A quarter-turn latch holds a cabinet door shut. The bought latch comes with a spindle but nothing on its end; this part catches behind the fixed keeper.

- The spindle ends in a 6 mm square, 1.8 mm long, with an M4 thread in its end. A collar 14 mm across stands above the square.
- The collar's face is 0.8 mm behind the keeper's rear face.
- The keeper's edge is 44.5 mm from the spindle's axis, and the cabinet wall is 86.5 mm from it. The keeper runs 60 mm up and down from the axis.
- Shut, the part points at the keeper. Turned 90°, it must clear the keeper's edge.
- It resists a 30 N pull on the door.
- Indoors, dry. 300 a year.

A flat finger is enough, because the collar already sets the right depth behind the keeper. It reaches 53 mm from the axis, so it overlaps the keeper by 8.5 mm. It is 18 mm wide, so after a quarter turn only 9 mm points toward the keeper's edge at 44.5.

The sheet is 2 mm: slightly more than the 1.8 mm square, so the screw's head clamps the finger and not the spindle's end. The hole is 6.1 mm square, which carries the turn without relying on the screw.

If the pull acts at the very tip, bending beside the square hole is 30 × 50 = 1,500 N mm on a modulus of (18 − 6.1) × 2² / 6 = 7.9 mm³, or 190 MPa. DX51D has no guaranteed yield strength, so this is to be tested.

Laser cutting makes the outline and the square hole in one step. Galvanised DX51D needs no paint, which would scrape off on the keeper.

The part in build123d (millimetres):

```python
"""Latch cam, about the spindle's axis. z = 0 is the door's front face, 24.8 mm above the collar's face; x points at the keeper."""

from build123d import *

RIGHT = (1, 0, 0)
REAR = (0, 1, 0)
UP = (0, 0, 1)
THICK = 2
DOOR_DEPTH = 22
CAM_FACE = -DOOR_DEPTH - THICK - 0.8
CAM_SQUARE = 6
CUT = Mode.SUBTRACT
WAYS = {"x": RIGHT, "y": REAR, "z": UP}


def across(axis, span):
    return {"x": Plane.YZ.offset(min(span)), "y": Plane.XZ.offset(-min(span)), "z": Plane.XY.offset(min(span))}[axis]


def slab(axis, span, centres, width, height, radius=0, mode=Mode.ADD):
    """Extrudes a rectangle, with round corners or round ends, at each centre."""
    with BuildSketch(across(axis, span)) as outline:
        with Locations(*centres):
            if 2 * radius >= min(width, height):
                SlotOverall(max(width, height), min(width, height), rotation=90 * (height > width))
            elif radius:
                RectangleRounded(width, height, radius)
            else:
                Rectangle(width, height)
    extrude(outline.sketch, amount=max(span) - min(span), dir=WAYS[axis], mode=mode)


O = [(0, 0)]

with BuildPart() as cam:
    slab("z", (CAM_FACE - THICK, CAM_FACE), [(22, 0)], 62, 18, 4)
    slab("z", (CAM_FACE - THICK, CAM_FACE), O, CAM_SQUARE + 0.1, CAM_SQUARE + 0.1, mode=CUT)

result = cam.part
```
